In a mains power supply, this diode passes current from the boost choke to a 400 V link.

- Rating: 650 V, 8 A; it loses 2.5 W at full load.
- Cooling: one upright heat-sink wall, with an M3 thread 17 mm above the board. The screw's head is 5.7 mm across. The sink must stay insulated from the diode.
- Board: 1.6 mm thick, with two 1.2 mm holes, 2.6 mm from the sink's face and 2.54 mm to each side of the screw's centre line.
- Neighbour: the next device is centred 11.5 mm along the wall and is 10.2 mm wide.
- At least 3 mm of air between the legs.
- Needed: 20,000 a year.

A fully insulated TO-220 package does this without a loose washer: its epoxy covers the back, so it can be screwed straight to the sink on thermal compound. It is a bought part, with a silicon carbide diode for the 400 V link.

The package is 10.2 mm wide, which leaves 1.3 mm to its neighbour. Its tab is 2.6 mm thick with a 3.2 mm hole. The thicker body, 4.7 mm, ends 13.6 mm above the board, so the screw's head clears it by 0.55 mm.

Only the two outer legs are there. Each is 1.3 mm wide on centres 5.08 mm apart, so 3.8 mm of air remains between them. They end 1.4 mm below the board, long enough to solder.

The part in CadQuery (millimetres):

```python
"""Boost diode. TO-220F, fully insulated."""

import cadquery as cq

BOARD_T = 1.6
LEAD_D = 1
LEAD_OUT = 1.4
DEVICE_Z = 17
TAB_T = 2.6
TO220_PINS = [(2.6, -2.54), (6.4, 0), (2.6, 2.54)]  # the middle leg is set forward for creepage
DIODE_PINS = [TO220_PINS[0], TO220_PINS[2]]


def block(x, y, z0, z1):
    """A box standing on z0, with its back at x = 0 and centred on y."""
    return cq.Workplane("XY", origin=(0, 0, z0)).box(x, y, z1 - z0, centered=(False, True, False))


def leads(pins, top, diameter=LEAD_D):
    bottom = -(BOARD_T + LEAD_OUT)
    return (
        cq.Workplane("XY", origin=(0, 0, bottom))
        .pushPoints(pins)
        .circle(diameter / 2)
        .extrude(top - bottom)
    )


pins = DIODE_PINS

tab = block(TAB_T, 10.2, 4.4, DEVICE_Z + 3.3)
body = block(4.7, 10.2, 4.4, DEVICE_Z - 3.4)
shoulders = (
    cq.Workplane("XY", origin=(0, 0, 2.6))
    .pushPoints(pins)
    .rect(1.2, 1.3)
    .extrude(4.4 - 2.6)
)
screw_hole = cq.Workplane("YZ").center(0, DEVICE_Z).circle(3.2 / 2).extrude(TAB_T)

result = tab.union(body).union(shoulders).union(leads(pins, 3.5)).cut(screw_hole)
```
